This cover gives a 57 g toy quadcopter its look, shuts its electronics in and lets a child switch it on with a finger. Take the craft's centre on the flat deck as datum, nose toward -y.

It covers a deck opening from y = -23 to 19.5, whose half-width is 8 at the front, 15.2 at y = -10, 12 at y = 0 and 15.2 at y = 14. Beside the cover, two rims up to 3.7 high rise from the deck, with their inner edges at x = ±14.05 at y = 4.6, ±16.5 at y = 13 and ±15.55 at y = 17.7. Two tail fins have their inner edges from (±8.85, 20.2) to (±4.1, 32.3). Tapping screws of 1.4 mm come up through the deck at (0, -26) and (0, 22.5) and reach 3.05 above it.

A tactile switch has its knob at (0, -14.3), 2.8 above the deck, with 0.25 travel at 1.6 N. A foam block over the barometer at (-5.2, -5.6), 7 mm square, stands 3.8 above the deck when free and must be held pressed down to 2.3. An emblem has 1.4 mm pegs at (0, 0.8) and (±6.8, 7.8).

Stay 23 mm or more from the rotor axes at (±34.3, ±34.3), and within 12 mm of height. Expect 2 m falls. We need 200,000 a year.

A separate button would mean another piece and a way to retain it, so the wall itself becomes the button. A 0.5 mm keyhole slot frees a 6.9 mm disc on a 3.8 mm neck. Under it a 2 mm stem ends 0.1 mm above the knob, so the disc bends 0.1 + 0.25 = 0.35 mm to switch. I estimate 4 N at the finger, to be tested. A shallow dish, 5.2 mm across, guides the fingertip.

I injection mould the canopy in ABS, which can flex that little and take falls. The skin is 0.95 mm, to save weight. Blades in the mould shut off to form the slot, so nothing is cut afterwards.

Two bosses take the screws. A thin ring, 6 mm across, comes down to the foam's level and presses it without a solid lump that would sink. Three 1.6 mm holes take the emblem's pegs.

The winglets reach about 22.4 mm to each side, yet their tips stay about 25 mm from the rotor axes, beyond the 23 mm asked.

Between the side rims, the cover clears their front corners by about 0.15 mm and the rest by about 0.2 mm. With its side edges 0.15 mm further out it would clear those corners by under 0.02 mm and the rest by about 0.1 mm, so moulding spread could keep it from seating. Where they are, the edges still cover the opening.

The part in build123d (millimetres):

```python
"""Canopy. The deck, the brief's datum, lies at z = DECK = 30 here."""

import math
from functools import cache
from build123d import *

WALL = 1
SKIN = 0.95
DRAFT = 0.02  # lean of upright walls, a little over 1 degree
RING_H = 7.6
SEAM = 26.2  # upper shell meets lower frame
DECK = SEAM + RING_H / 2
BACK_CROWN = (0, -4.5, 37.6, 31, 100)
CHEEK_CROWN = (0, -9, 35.6, 31, 55)
WINGLET_CROWN = (-10, -1, 40.7, 58, 150)
PLATE_CROWN = (0, -4.5, 38.2, 31, 112)
SPINE_LEAN = 0.36
SPINE = [(-40, 3.1), (-31.5, 4.2), (-21, 5.2), (-11, 6.5), (-1, 7.7)]  # y, half width on the deck
SNOUT = [(0, -39.5), (3.7, -37.3, 0.45), (12, -20), (12, 2), (0, 2)]  # rounds the spine's tip
CHEEK = [(0, -32.4), (4, -32.2), (11.6, -24.2, 0.35), (17, -12.4, 0.35), (16.5, -9), (11, 0), (0, 0)]
BACK = [(0, -3.9), (8, -3.9), (12, -1), (13.55, 4), (16.25, 13, 0.55), (11.95, 23.9, 0.9), (8.3, 18.4), (3, 29), (0, 29)]  # its sides clear the deck's rims by about 0.15 at the tightest
TAIL_PLATE = [(0, 6), (10.8, 14.6), (3.9, 31.7), (0, 32.1, 0.1)]
TAIL_NOTCH, NOTCH_LEVEL, NOTCH_LEAN = [(0, 4), (4, 4), (0.9, 19.2), (0, 20, 0.2)], 35.5, 0.6
NOTCH_BEVEL = (6.5, 4, 37, 31, 112)  # the crown that bevels the notch's left edge
WINGLET_LEVEL = 35.5  # height at which its outline is given
WINGLET = [(5.8, -11.7, 0, 0.5), (22.4, -11.6), (13.7, 3.4, -0.9), (11.2, 6.4, 0, 0.4), (5.2, 0.1, 0, 0.3), (6.7, -7, -0.2, 0.5)]
WINGLET_ROOM = [(7.8, -10.7), (19.8, -10.6), (12.5, 3.2, -0.8), (11, 4.6), (7.2, 0.3), (8.1, -7)]
WINGLET_EDGE, WINGLET_BLEND = [(6, -11.8, 35.9), (22.8, -11.8, 30.4), (8, -8.4, 37.5)], 4  # three points on its leading facet, and the radius behind it
WINGLET_BEVEL = [(9.3, -7, 37.3), (8.4, 1.5, 37.8), (6.8, -3, 37.2)]  # three points on the facet along its inner edge
BUTTON_Y, BUTTON_D, BUTTON_BOSS_D = -16, 6.9, 15
BUTTON_SLOT, BUTTON_NECK, BUTTON_ROOT = 0.5, 3.8, -21.2
DISH_D, DISH_DEPTH = 5.2, 0.45
STEM_Y, STEM_D, STEM_PLAY = -14.3, 2, 0.1
EMBLEM_PEGS = [(0, 0.8), (6.8, 7.8), (-6.8, 7.8)]
PEG_D = 1.4
PILOT_D = 1.1
BOSS_D = 3.2
CANOPY_SCREWS = [(0, -26), (0, 22.5)]
BOARD_Z, BOARD_T = 27, 0.8
SWITCH_H = 5
BAROMETER_AT = (-5.2, -5.6)
FOAM_SIZE = (7, 7, 6)
FOAM_SEAT_D, FOAM_SQUEEZE = 6, 1.5  # the foam sticks to a ring in the canopy, which presses its bare, open-celled face round the barometer


def outline(points, z, inset=0.0, rise=0.0, lean=DRAFT):
    """The outline as a face at height z, each edge moved in by inset and by its lean over rise."""
    rows = [(*p, *(0, lean)[len(p) - 2:]) for p in points]
    if rows[0][0] == 0:
        rows = rows[1:] + [(-a[0], a[1], *b[2:]) for a, b in zip(rows[-2::-1], rows[::-1])]
    edges = []
    for a, b in zip([rows[-1], *rows], rows):
        run = Vector(b[:2]) - Vector(a[:2])
        inward, turn = Vector(-run.Y, run.X).normalized(), 2 * math.degrees(math.atan(2 * b[2] / run.length))
        move = inset * math.hypot(1, b[3]) + rise * b[3]
        edges.append((Vector(*b[:2], z), inward.rotate(Axis.Z, -turn), inward.rotate(Axis.Z, turn), move, Vector(*a[:2], z) + run / 2 + inward * (move - b[2]) if b[2] else None))
    corners = []
    for (corner, _, m, p, _), (_, n, _, q, _) in zip(edges, [*edges[1:], edges[0]]):
        cross = m.X * n.Y - m.Y * n.X
        corners.append(corner + (Vector(p * n.Y - q * m.Y, q * m.X - p * n.X) / cross if abs(cross) > 1e-6 else m * p))
    return Face(Wire([Edge.make_three_point_arc(a, edge[4], b) if edge[4] is not None else Edge.make_line(a, b) for a, b, edge in zip([corners[-1], *corners], corners, edges)]))


def block(points, z0, z1, inset=0.0, level=None, lean=DRAFT):
    """A block with leaning walls from z0 to z1, whose outline is given at level (at z0 if left out)."""
    level = z0 if level is None else level
    with BuildPart() as part:
        loft([outline(points, z, inset, z - level, lean) for z in (z0, z1)], ruled=True)
    return part.part


def turned(profile, span=360):
    """A solid of revolution about z from (radius, height) corners; a sector lies evenly about +x."""
    with BuildPart() as part:
        with BuildSketch(Plane.XZ.rotated((0, 0, -span / 2))):
            Polygon(*profile, align=None)
        revolve(axis=Axis.Z, revolution_arc=span)
    return part.part


def post(d, z0, z1, lean=DRAFT):
    """A round post of diameter d at its free end z1, thicker toward its root z0."""
    return turned([(0, z0), (d / 2 + lean * abs(z1 - z0), z0), (d / 2, z1), (0, z1)])


@cache
def crown(shape, lift=0.0):
    """All that lies under a doubly curved crown, raised by lift."""
    x, y, z, across, along = shape
    half, sweep = 0.85 * min(across, 42), math.degrees(math.asin(min(45 / along, 0.7)))
    radius = across + lift
    cosine = math.sqrt(1 - (half / radius) ** 2)
    shoulder = along - across + radius * cosine
    with BuildPart() as part:
        with BuildSketch(Plane(origin=(x, y, z - along), x_dir=(1, 0, 0), z_dir=Vector(0, -1, 0).rotate(Axis.X, -sweep))):
            with BuildLine():
                Bezier((-half, shoulder), (0, along - across + radius / cosine), (half, shoulder), weights=[1, cosine, 1])  # a true arc
                Polyline((half, shoulder), (half, along - 25), (-half, along - 25), (-half, shoulder))
            make_face()
        revolve(axis=Axis((x, y, z - along), (1, 0, 0)), revolution_arc=2 * sweep)
    return part.part


def back_height(x, y, shape=BACK_CROWN):
    """Height of the canopy's back."""
    _, y0, z, across, along = shape
    return z - along + math.sqrt((along - across + math.sqrt(across ** 2 - x ** 2)) ** 2 - (y - y0) ** 2)


def facet(a, b, c, drop=0.0):
    """The plane through three points, looking up, lowered by drop."""
    normal = (Vector(b) - Vector(a)).cross(Vector(c) - Vector(a))
    return Plane(origin=a, z_dir=normal if normal.Z > 0 else -normal).offset(-drop)


@cache
def canopy_body(inset=0.0):
    """The canopy's outside; with an inset, the room in it."""
    low, high = DECK - bool(inset), DECK + 8.5
    with BuildPart() as back:
        for y, half in SPINE:
            top = back_height(0, y) + 0.8
            foot, ridge = (half - 1.06 * inset - SPINE_LEAN * (z - DECK) for z in (low, top))
            with BuildSketch(Plane.XZ.offset(-y)):
                Polygon((-foot, low), (foot, low), (ridge, top), (-ridge, top), align=None)
        loft(ruled=True)
        add(block(SNOUT, low - 1, high, inset, DECK, 0.15), mode=Mode.INTERSECT)
        with Locations((0, BUTTON_Y)):
            add(post(BUTTON_BOSS_D - 2 * SPINE_LEAN * (high - DECK) - 2.1 * inset, low, high, SPINE_LEAN))
        add(block(BACK, low, high, inset, DECK))
        add(crown(BACK_CROWN, -inset), mode=Mode.INTERSECT)
    with BuildPart() as cheeks:
        add(block(CHEEK, low, high, inset, DECK))
        add(crown(CHEEK_CROWN, -inset), mode=Mode.INTERSECT)
    with BuildPart() as plate:
        add(block(TAIL_PLATE, low, high, inset, DECK))
        add(crown(PLATE_CROWN, -inset), mode=Mode.INTERSECT)
        split(bisect_by=Plane.YZ, keep=Keep.TOP)
        add(crown(NOTCH_BEVEL, -inset), mode=Mode.INTERSECT)
        mirror(about=Plane.YZ)
        add(block(TAIL_NOTCH, NOTCH_LEVEL - 0.9 - 2 * inset, high + 1, -inset, NOTCH_LEVEL, -NOTCH_LEAN * (not inset)), mode=Mode.SUBTRACT)
    with BuildPart() as winglet:
        add(block([(2, -20), (24, -20), (24, 10), (2, 10)], low - 12, high + 2, lean=0))
        add(crown(WINGLET_CROWN, -inset), mode=Mode.INTERSECT)
        split(bisect_by=facet(*WINGLET_EDGE, inset), keep=Keep.BOTTOM)
        ridge = winglet.edges().sort_by_distance(WINGLET_EDGE[2])[0]
        fillet(ridge, WINGLET_BLEND - inset)
        split(bisect_by=facet(*WINGLET_BEVEL, inset), keep=Keep.BOTTOM)
        add(block(WINGLET_ROOM if inset else WINGLET, low, high, level=WINGLET_LEVEL), mode=Mode.INTERSECT)
    with BuildPart() as part:
        add([back.part, cheeks.part, plate.part, winglet.part, winglet.part.mirror(Plane.YZ)])
    return part.part


top = back_height(0, BUTTON_Y)
dish_r = (DISH_D ** 2 / 4 + DISH_DEPTH ** 2) / (2 * DISH_DEPTH)
tilt = Vector(0, BUTTON_Y - BACK_CROWN[1], BACK_CROWN[4]).normalized()
seat = BOARD_Z + BOARD_T + FOAM_SIZE[2] - FOAM_SQUEEZE
with BuildPart() as room:
    add(canopy_body(SKIN))
    with Locations(BAROMETER_AT):
        r, lean = FOAM_SEAT_D / 2, DRAFT / 2 * (top - seat)
        add(turned([(r - SKIN, seat), (r, seat), (r + lean, top + 1), (r - SKIN - lean, top + 1)]), mode=Mode.SUBTRACT)  # seat of the barometer's foam
with BuildPart() as canopy:
    add(canopy_body())
    add(room.part, mode=Mode.SUBTRACT)
    with Locations((0, BUTTON_Y)):
        add(post(DISH_D, top - 0.6, top - SKIN - DISH_DEPTH))  # keeps the wall under the dish
    with Locations((0, STEM_Y)):
        add(post(STEM_D, top - SKIN, BOARD_Z + BOARD_T + SWITCH_H + STEM_PLAY))
    with Locations(Location(Vector(0, BUTTON_Y, top) + tilt * (dish_r - DISH_DEPTH), (0, 90, 0))):
        Sphere(dish_r, rotation=(0, 0, 180), mode=Mode.SUBTRACT)
    with BuildSketch(Plane.XY.offset(top - 3.2)):
        for grow, mode in ((2 * BUTTON_SLOT, Mode.ADD), (0, Mode.SUBTRACT)):
            with Locations((0, BUTTON_Y)):
                Circle((BUTTON_D + grow) / 2, mode=mode)
                Rectangle(BUTTON_NECK + grow, BUTTON_Y - BUTTON_ROOT, align=(Align.CENTER, Align.MAX), mode=mode)
    extrude(amount=5, mode=Mode.SUBTRACT)  # the keyhole slot that frees the power button
    for x, y in CANOPY_SCREWS:
        with Locations((x, y)):
            roof = back_height(x, y, PLATE_CROWN if y > 0 else BACK_CROWN)
            add(post(BOSS_D - 0.1, roof - WALL / 2, DECK, DRAFT / 2))
            add(post(PILOT_D - 0.05, DECK - 1, roof - WALL - 0.2, DRAFT / 2), mode=Mode.SUBTRACT)
    with Locations(*EMBLEM_PEGS):
        add(post(PEG_D + 0.2, DECK + 3, DECK + 9, 0), mode=Mode.SUBTRACT)

result = canopy.part
```
